- Standing plate in a wet steering brake. Three lie between four turning friction discs on each side of the machine.
- Datum: the brake's axis. The discs are 88 mm outside, faced with sintered bronze, and turn on a toothed sleeve 51 mm over its tips.
- Two fixed pins, 12 mm in diameter, stand opposite each other 51 mm from the axis and keep the plate from turning. It must slide along them freely; the pack has only 0.8 mm of play.
- Torque: up to 100 N m over seven friction faces, so 29 N m for a plate with two.
- Runs in gear oil.
- 1,800 a year.

A thin pack wants thin plates, and the pins show how thin they may be. 29 N m on two pins at 51 mm is 280 N each; on 12 mm of pin and 1.52 mm of plate that bears with 15 MPa. So 1.52 mm sheet is enough.

C45 is taken as a harder running face for sintered bronze than mild steel. The plates are laser-cut and tumbled, which takes off the burrs that would score the discs or catch on the pins. At 1,800 a year a laser needs no tool.

The body is 96 mm across, 4 mm beyond the discs all round, so their facing is backed right out to the rim. Two ears, 24 mm wide, reach out to the pins. Their holes are 12.3 mm, which lets the plate float along the pins. The 54 mm centre hole clears the turning sleeve by 1.5 mm.

The model, in CadQuery:

```python
"""Brake plate."""

import cadquery as cq

T1_5 = 1.52
BRAKE_PIN_R = 51
BRAKE_DISC_D = 88
BRAKE_PLATE_T = T1_5
BRAKE_PIN_SHANK = 12

lugs = cq.Workplane("XY").slot2D(2 * BRAKE_PIN_R + 24, 24).extrude(BRAKE_PLATE_T)

plate = (
    cq.Workplane("XY")
    .circle(BRAKE_DISC_D / 2 + 4)
    .extrude(BRAKE_PLATE_T)
    .union(lugs)
    .faces(">Z")
    .workplane(origin=(0, 0, 0))
    .hole(2 * 27)
    .pushPoints([(BRAKE_PIN_R, 0), (-BRAKE_PIN_R, 0)])
    .hole(BRAKE_PIN_SHANK + 2 * 0.15)
)

result = plate
```
